- Closes the four fingers of a small electrical socket on its pin, in a car-charging plug.
- Datum: the socket's axis.
- The pin is 1.5 across. The slit fingers measure 3.2 outside and are separated by slots of 0.5.
- A groove near the fingers' tips has a floor 2.9 across and is 0.8 wide.
- The plastic bore round the socket is about 3.7 across at that place.
- Each finger should press with about 2 N, and still with 1 N when wear has left 0.1 of play. All four must be pressed, however the ring has turned.
- It is snapped on over the tips, and stays on for thousands of matings, in damp air.
- 8,000 a year.

The fingers are too short and thin to rely on their own spring, so a ring of stainless spring wire does the pressing. The bore leaves 0.4 mm on each side of the groove's floor. Wire of 0.3 gives an outside of 3.5 and runs just clear.

The ring is cut from a close-wound coil that is tighter than the groove. If its mean radius is 1.50 free and 1.60 fitted, the bending moment is about 3.2 N·mm, or 2 N at the fingers. With 0.1 of play roughly 1 N is left.

It wraps 320 degrees. The gap of 40 degrees lets it open over the tips, and is narrower than a finger, which spans about 70. So no finger is ever missed. Being a piece of coil, it climbs by 0.27 from end to end and takes up 0.57 of the 0.8 groove.

CAD program (CadQuery, mm):

```python
"""Signal spring ring."""

import cadquery as cq

RING_WRAP = 320
groove = 2.9
wire = 0.3

rise = wire * RING_WRAP / 360
turn = cq.Wire.makeHelix(wire, rise, (groove + wire) / 2, center=cq.Vector(0, 0, -rise / 2))
start = cq.Plane(origin=turn.startPoint(), xDir=(1, 0, 0), normal=turn.tangentAt(0))
ring = cq.Workplane(start).circle(wire / 2).sweep(turn, isFrenet=True)

result = ring
```
